This propeller pulls a toy helicopter round a stand on solar power, so thrust from very little torque is what counts. The drive gives about 0.13 N mm at 3,000 rpm in full sun, and 0.18 at most when stalled.

It is pushed by hand on a smooth 1.0 mm stainless shaft that stands 4.8 mm out of the gearbox's end face, with its end rounded to 0.4 mm. It must come off again by hand. The shaft can move 0.2 mm either way along its axis, and nothing may rub on the gearbox. Seen from the free end it turns anticlockwise, and it must pull toward that end.

Blades may reach 55 mm from the axis. Children will touch it while it spins, and it should look right from above. We'll make 200,000 a year.

A larger disc gives more thrust from the same power, but torque at a given speed grows with the fifth power of the diameter. At 75 mm I estimate 0.11 N mm at 3,000 rpm. At 100 mm it would be 0.11 × (100 / 75)⁵ = 0.46, beyond the drive.

There are two flat blades, 1 mm thick and set at 16°. They widen from 4.2 to 9.8 mm, since the fast outer part does most of the work. Their tip corners are rounded to 1.8 mm for fingers.

The bore is blind and 4.2 mm deep. The shaft's end stops on its floor, which holds the hub 0.6 mm off the gearbox, or 0.4 mm at the end of the shaft's play. Three crush ribs near the floor, 0.1 mm tight, grip the wire yet let go by hand.

A groove cores the 6.8 mm hub against sink marks. It is injection moulded in ABS through the spinner's flat top, so both blades fill alike.

The model, in FreeCAD:

```python
"""Propeller. Turning anticlockwise as seen from its spinner, it pulls toward the spinner.
z = 0 is the hub's open end, 0.6 mm outside the gearbox's end face, and +z points to the spinner."""

import FreeCAD as App
import Part
from FreeCAD import Vector

LEAD_IN = 0.3
SHAFT_D = 1
SHAFT_END_R = 0.4  # the shaft's end is rounded
SHAFT_BORE = 1.04  # it grips the smooth wire with three crush ribs
SHAFT_CRUSH = 0.1  # over its ribs the bore is so much smaller than the wire
SHAFT_RIB_L = 1  # of grip, short of the shaft's rounded end
SHAFT_RIB_ARC = 20
SHAFT_RIB_RAMP = 0.15
PROP_D = 75
PROP_HUB_D = 6.8
PROP_SKIRT = 3
PROP_HUB_H = 6.4
PROP_BORE_L = 4.2  # the shaft's end stops on its floor
PROP_BOSS_D = 3
PROP_FLAT_D = 1.8  # on the spinner, where the sprue is cut off
BLADE_ROOT = 4.2
BLADE_TIP = 9.8
BLADE_TIP_R = 1.8
BLADE_T = 1
BLADE_PITCH = 16

ORIGIN = Vector(0, 0, 0)
Z = Vector(0, 0, 1)


def revolved(points, arc=360):
    """The closed profile of (radius, z) points, turned about the z axis from the xz plane."""
    corners = [Vector(r, 0, z) for r, z in points]
    return Part.Face(Part.makePolygon(corners + corners[:1])).revolve(ORIGIN, Z, arc)


def shaft_ribs(plane, length, arc=SHAFT_RIB_ARC):
    """Three crush ribs in a bore for the smooth shaft, which enters along the plane's normal over their ramps."""
    crest, root = (SHAFT_D - SHAFT_CRUSH) / 2, SHAFT_BORE / 2 + 0.05
    rib = revolved([(crest, 0), (root, -SHAFT_RIB_RAMP), (root, length), (crest, length)], arc)
    ribs = Part.makeCompound([rib.rotated(ORIGIN, Z, angle - arc / 2) for angle in (0, 120, 240)])
    return ribs.transformed(plane.toMatrix())


def blade_plane():
    """The middle plane of the blade that points along +x."""
    return App.Placement(Vector(0, 0, PROP_SKIRT / 2), App.Rotation(Vector(1, 0, 0), BLADE_PITCH))


rim, bore, ribbed = PROP_HUB_D / 2, SHAFT_BORE / 2, SHAFT_RIB_L + SHAFT_END_R

plan = Part.Face(Part.makePolygon([
    Vector(rim - 1, -BLADE_ROOT / 2, -PROP_SKIRT),
    Vector(PROP_D / 2, -BLADE_TIP / 2, -PROP_SKIRT),
    Vector(PROP_D / 2, BLADE_TIP / 2, -PROP_SKIRT),
    Vector(rim - 1, BLADE_ROOT / 2, -PROP_SKIRT),
    Vector(rim - 1, -BLADE_ROOT / 2, -PROP_SKIRT),
]))
blade = plan.extrude(Vector(0, 0, 3 * PROP_SKIRT))
tip_edges = [e for e in blade.Edges if e.BoundBox.ZLength > PROP_SKIRT and e.CenterOfMass.x > rim]
blade = blade.makeFillet(BLADE_TIP_R, tip_edges)
slab = Part.makeBox(2 * PROP_D, 2 * BLADE_TIP, BLADE_T, Vector(-PROP_D, -BLADE_TIP, -BLADE_T / 2))
blade = blade.common(slab.transformed(blade_plane().toMatrix()))

outline = Part.makePolygon([
    Vector(PROP_FLAT_D / 2, 0, PROP_HUB_H),
    Vector(0, 0, PROP_HUB_H),
    Vector(0, 0, 0),
    Vector(rim, 0, 0),
    Vector(rim, 0, PROP_SKIRT),
])
spinner = Part.BezierCurve()
spinner.setPoles([
    Vector(rim, 0, PROP_SKIRT),
    Vector(rim - 0.1, 0, PROP_HUB_H - 1.6),
    Vector(1.8, 0, PROP_HUB_H - 0.2),
    Vector(PROP_FLAT_D / 2, 0, PROP_HUB_H),
])
hub = Part.Face(Part.Wire(outline.Edges + [spinner.toShape()])).revolve(ORIGIN, Z, 360)
propeller = hub.multiFuse([blade, blade.rotated(ORIGIN, Z, 180)]).removeSplitter()

# bore, and the groove that cores the hub
propeller = propeller.cut(revolved([
    (0, 0), (bore + LEAD_IN, 0), (bore, LEAD_IN), (bore, PROP_BORE_L), (0, PROP_BORE_L),
]))
propeller = propeller.cut(revolved([
    (PROP_BOSS_D / 2, 0), (rim - 0.9, 0), (rim - 0.95, PROP_SKIRT), (PROP_BOSS_D / 2 + 0.05, PROP_SKIRT),
]))
rib_plane = App.Placement(Vector(0, 0, PROP_BORE_L - ribbed), App.Rotation())
propeller = propeller.fuse(shaft_ribs(rib_plane, ribbed)).removeSplitter()

result = propeller
Part.show(result)
```
